Five terminal boxes hang under the bed of an electric hot table, open at the bottom. Each needs a lid against fingers, dust and crumbs, as there are 380 V terminals inside. Origin: centre of the box's opening, z up.
- The box is 150 along x and 220 along y, in 1.5 sheet. Its walls end at z = 0.
- Two feet, flush with the walls' ends, run out from the box to x = ±91. Each has a 3.2 pilot hole for a 4.2 tapping screw at x = ±83, y = 0.
- On one 220-end, a cable gland's hexagon, 30 across flats, lies against the wall with its centre at z = 25. It comes down to z = 10 with a flat below, and to 7.7 with a corner below. It may be tightened at any angle.
- Frame members stand at x = ±103, and another at y = 124.
- The lid comes off downward, by someone reaching in from below, for a yearly check of the terminals.
- It must be earthed through its fixings. Warm, dry air; no molten metal gets here.
- 100 a year.

The lid is a shallow channel of 1.5 sheet, 182 x 227, that closes the opening from below. Its length covers the two feet, where two screws hold it; more would only slow the yearly check. The 5 mm holes give the 4.2 screws 0.8 of play, so the lid needn't be lined up exactly by feel.

The other two edges have no feet, so they are folded up outside the box's end walls. The folds stiffen the sheet between the screws and cover the joint there. They are 8 high over all and reach 6.5 above the walls' ends, which keeps them under the gland's hexagon at any angle: a corner comes down to 7.7, and they clear it by 1.2. Folds 10 high would reach 8.5. That passes under a flat, at 10, but fouls a corner by 0.8.

Inside, the folds are 224 apart for a box of 220. That is 2 a side: 1.5 for the bend's inside radius and 0.5 of play, so the walls land on flat sheet and not in the bend.

Galvanised sheet needs no paint, and its bare surface earths the lid through the screws. It is laser-cut and folded twice.

CAD program (build123d, mm):

```python
"""Terminal lid. Here z = 0 is its underside, 1.5 below the brief's origin."""

import math
from build123d import *

SHEET = 1.5
TERMINAL_BOX_L = 150
TERMINAL_BOX_W = 220
LID_FOOT = 16
LID_FLANGE = 8  # over all; clears the gland's hexagon with a corner below
LID_PLAY = 0.5
LID_SCREW_X = TERMINAL_BOX_L / 2 + LID_FOOT / 2
BACK_HOLE = 5
CUT = Mode.SUBTRACT


def disc(d, z0, z1, at=((0, 0),), plane=Plane.XY, mode=Mode.ADD):
    """Round bosses between two levels of a plane."""
    with BuildSketch(plane.offset(z0)) as outline:
        with Locations(*at):
            Circle(d / 2)
    extrude(outline.sketch, z1 - z0, mode=mode)


def holes(d, z0, z1, at=((0, 0),), plane=Plane.XY):
    disc(d, z0, z1, at, plane, CUT)


def grid(dx, dy, nx, ny, x=0, y=0):
    return [(x + (i - (nx - 1) / 2) * dx, y + (j - (ny - 1) / 2) * dy) for i in range(nx) for j in range(ny)]


def legs_of(path, t, r):
    """The flat legs of a folded section as (start, end, normal, degrees of the bend that follows).
    path is one face of the sheet in (y, z); the metal lies to its left; r is the inside radius."""
    points = [Vector(0, *p) for p in path]
    ways = [(b - a).normalized() for a, b in zip(points, points[1:])]
    turns = [0, *(math.atan2(u.cross(v).X, u.dot(v)) for u, v in zip(ways, ways[1:])), 0]
    setback = [(r + t if a > 0 else r) * math.tan(abs(a) / 2) for a in turns]
    return [(points[i] + way * setback[i], points[i + 1] - way * setback[i + 1], Vector(0, -way.Z, way.Y), math.degrees(turns[i + 1]))
            for i, way in enumerate(ways)]


def leg_ends(span, mitres, point, normal, t):
    """Where a leg begins and ends along X at a point of its section; a mitred end runs out at 45 degrees with y."""
    out = min(point.Y, point.Y + normal.Y * t)
    return span[0] - mitres[0] * out, span[1] + mitres[1] * out


def folded(path, t, spans, mitres=(0, 0), r=None):
    """Sheet folded about lines along X. spans: (from, to) for all legs, or one for each."""
    r = r or t
    legs = legs_of(path, t, r)
    spans = spans if isinstance(spans, list) else [spans] * len(legs)
    along = lambda p, x: p + Vector(x, 0, 0)
    with BuildPart() as sheet:
        for i, (a, b, normal, turn) in enumerate(legs):
            (a0, a1), (b0, b1) = (leg_ends(spans[i], mitres, p, normal, t) for p in (a, b))
            if (b - a).length > 0.01:
                extrude(Face(Wire.make_polygon([along(a, a0), along(a, a1), along(b, b1), along(b, b0)])), t, dir=normal)
            if turn:
                c0, c1 = leg_ends(spans[i + 1], mitres, legs[i + 1][0], legs[i + 1][2], t)
                x0, x1, back = max(b0, c0), min(b1, c1), b + normal * t
                edge = Face(Wire.make_polygon([along(b, x0), along(b, x1), along(back, x1), along(back, x0)]))
                revolve(edge, Axis(b + normal * (r + t if turn > 0 else -r), (math.copysign(1, turn), 0, 0)), abs(turn))
    return sheet.part


def channel(width, depth):
    return [(-width / 2, depth), (-width / 2, 0), (width / 2, 0), (width / 2, depth)]


half = TERMINAL_BOX_L / 2 + LID_FOOT
with BuildPart() as p:
    add(folded(channel(TERMINAL_BOX_W + 2 * (2 * SHEET + LID_PLAY), LID_FLANGE), SHEET, (-half, half)))
    holes(BACK_HOLE, 0, SHEET, grid(2 * LID_SCREW_X, 0, 2, 1))

result = p.part
```
